- Deck that joins a compressor cabinet and a dryer, about 150 kg (estimate), to the lying air tank below.
- Datum: x along the tank from its middle, y backward from its axis, z up from the floor.
- Tank: 500 diameter, axis at z 328, straight from x -610 to 610. Deck top at z 610.
- Cabinet: x -535 to 158, y -270 to 270. Dryer: x 196 to 583.
- Saddles support the deck at x -345, -110 and 180.
- M8 points (x; y): -285, -55; -36, 196. -216, -40; -212, -108. 27, 117; -190. -380; -110, 218. 226, 553; -148, 53. Single: (-490, -210), (115, 225).
- Pipe sockets rise through it: 29.8 diameter at (115, 0), 21.8 at (60, 0).
- The cabinet's front hooks in with two tabs, 30 x 1.2, at x -445 and -103, y -253.4.
- 1,500 a year.

A flat deck has to sit on a round tank, so the platform is a folded box, open below, whose ends are cut to the tank's curve. It is S235, 1.9 thick, laser-cut with all its holes and then bent.

- **Size.** 1,120 x 540 takes cabinet and dryer side by side.
- **End skirts.** They hang 185 and are cut to a radius of 250. Each meets the shell along 586 mm, which is the weld that ties the deck to the tank.
- **Long skirts.** They stiffen the deck between its supports, most of all under the dryer, where saddle and end skirt stand 401 apart. Lips of 22 stiffen their lower edges.
- **Corners.** The end skirts run the full width and close the corners, with 0.2 left for the weld.
- **Openings.** Eighteen 9 mm holes lie over weld nuts, since nobody can hold a loose nut above the tank. The 36 mm holes clear the larger socket by 3. The tabs drop into slots of 31 x 4.

The model, in FreeCAD:

```python
"""Platform. The origin is the middle of the left edge of the deck's top: x -535, y 0, z 610 from the brief's datum."""

import FreeCAD as App
import Part
from FreeCAD import Vector

CLEAR = {4: 4.5, 5: 5.5, 6: 6.6, 8: 9, 10: 11, 12: 13.5}  # ISO 273
TANK_R = 250
TANK_Z = 328
WELD_GAP = 0.2  # weld beads are left off
INLET_X = 115
SENSOR_X = 60
RISER_HOLE = 36
DECK_X0, DECK_L, HALF_D, DECK_Z, SKIRT_H = -535, 1120, 270, 610, 185
DECK_T = 1.9
SKIRT_LIP = 22
JAMB_Y = -250
TABS_X, TAB_W, TAB_Y = (90, 432), 30, 16
SIGHT_X = -128
CUBICLE_X0 = -8
DUCT_X1 = -400
DUCT_Y0 = -140
DUCT_W = 380
WEB_X, DRIVE_Y = -320, 80
MOUNTS = [(x, y) for x in (35, 265) for y in (-116, 116)]
VESSEL_Y = -160
VESSEL_HOLES = [(x, y) for x in (-88, 88) for y in (-52, 52)]
DRYER_X0 = 196
DRYER_Y0 = -268
DRYER_W = 387
DRYER_HOLES = [(x, y) for x in (30, DRYER_W - 30) for y in (120, 321)]
DECK = Vector(DECK_X0, 0, 0)
TANK_INLET, TANK_SENSOR = Vector(INLET_X, 0, 0), Vector(SENSOR_X, 0, 0)
CUBICLE, DUCT = Vector(CUBICLE_X0, JAMB_Y, 0), Vector(DUCT_X1, DUCT_Y0, 0)
FRAME = Vector(WEB_X, DRIVE_Y, 0)
MOUNT_PLACES = [FRAME + Vector(x, y, 0) for x, y in MOUNTS]
VESSEL = Vector(SIGHT_X, VESSEL_Y, 0)
DRYER = Vector(DRYER_X0, DRYER_Y0, 0)
M8_BOLTS = {
    "vessel": [VESSEL + Vector(x, y, 0) for x, y in VESSEL_HOLES],
    "dryer": [DRYER + Vector(x, y, 0) for x, y in DRYER_HOLES],
    "tray": [Vector(x, y, 0) for x, y in ((-490, -210), (115, 225))],
    "duct": [DUCT + Vector(20, y, 0) for y in (30, DUCT_W - 22)],
    "cubicle": [CUBICLE + Vector(x, 60, 0) for x in (35, 125)],
}
WELD_NUTS = MOUNT_PLACES + [place for places in M8_BOLTS.values() for place in places]


def block(x, y, z):
    """A block over three spans; a single number is a width about zero."""
    (x0, x1), (y0, y1), (z0, z1) = (span if isinstance(span, tuple) else (-span / 2, span / 2) for span in (x, y, z))
    return Part.makeBox(x1 - x0, y1 - y0, z1 - z0, Vector(x0, y0, z0))


def rounded(solid, r, picked):
    """The solid with radius r on the edges whose bounding boxes are picked."""
    return solid.makeFillet(r, [e for e in solid.Edges if picked(e.BoundBox)])


def pierce(d, places):
    """Holes through the deck for the screws or fittings at these places."""
    return [Part.makeCylinder(d / 2, 3 * DECK_T, place - DECK - Vector(0, 0, 2 * DECK_T)) for place in places]


def along_x(box):
    return box.XLength > 1


def top_along_y(box):
    return box.YLength > 1 and box.ZMin > -SKIRT_H / 2


edge, lip = 2 * DECK_T, HALF_D - SKIRT_LIP

# deck with the side skirts and their lips
span = (edge, DECK_L - edge)
sides = rounded(block(span, 2 * HALF_D, (-SKIRT_H, 0)), 2 * DECK_T, along_x)
sides = sides.cut(rounded(block(span, 2 * (HALF_D - DECK_T), (DECK_T - SKIRT_H, -DECK_T)), DECK_T, along_x))
sides = sides.cut(block(span, 2 * lip, (-SKIRT_H, -edge)))

# deck with the end skirts
span = 2 * (HALF_D - edge)
ends = rounded(block((0, DECK_L), span, (-SKIRT_H, 0)), 2 * DECK_T, top_along_y)
ends = ends.cut(rounded(block((DECK_T, DECK_L - DECK_T), span, (-SKIRT_H, -DECK_T)), DECK_T, top_along_y))

skirts = []
for x in (0, DECK_L - DECK_T):  # the end skirts close the corners
    skirts.append(block((x, x + DECK_T), 2 * HALF_D, (-SKIRT_H, -edge - 1)))
for y in (-HALF_D, HALF_D - DECK_T):
    skirts.append(block((DECK_T + WELD_GAP, DECK_L - DECK_T - WELD_GAP), (y, y + DECK_T), (edge + 1 - SKIRT_H, -edge - 1)))
platform = sides.fuse(ends)
for skirt in skirts:
    platform = platform.fuse(skirt)
platform = platform.removeSplitter()

platform = platform.cut(Part.makeCylinder(TANK_R, DECK_L, Vector(DECK_L, 0, TANK_Z - DECK_Z), Vector(-1, 0, 0)))
holes = pierce(CLEAR[8], WELD_NUTS) + pierce(RISER_HOLE, [TANK_INLET, TANK_SENSOR])
slot_y = TAB_Y + 0.7 - HALF_D
for x in TABS_X:
    holes.append(block((x - (TAB_W + 1) / 2, x + (TAB_W + 1) / 2), (slot_y - 2, slot_y + 2), 4))
for hole in holes:
    platform = platform.cut(hole)

result = platform.removeSplitter()
Part.show(result)
```
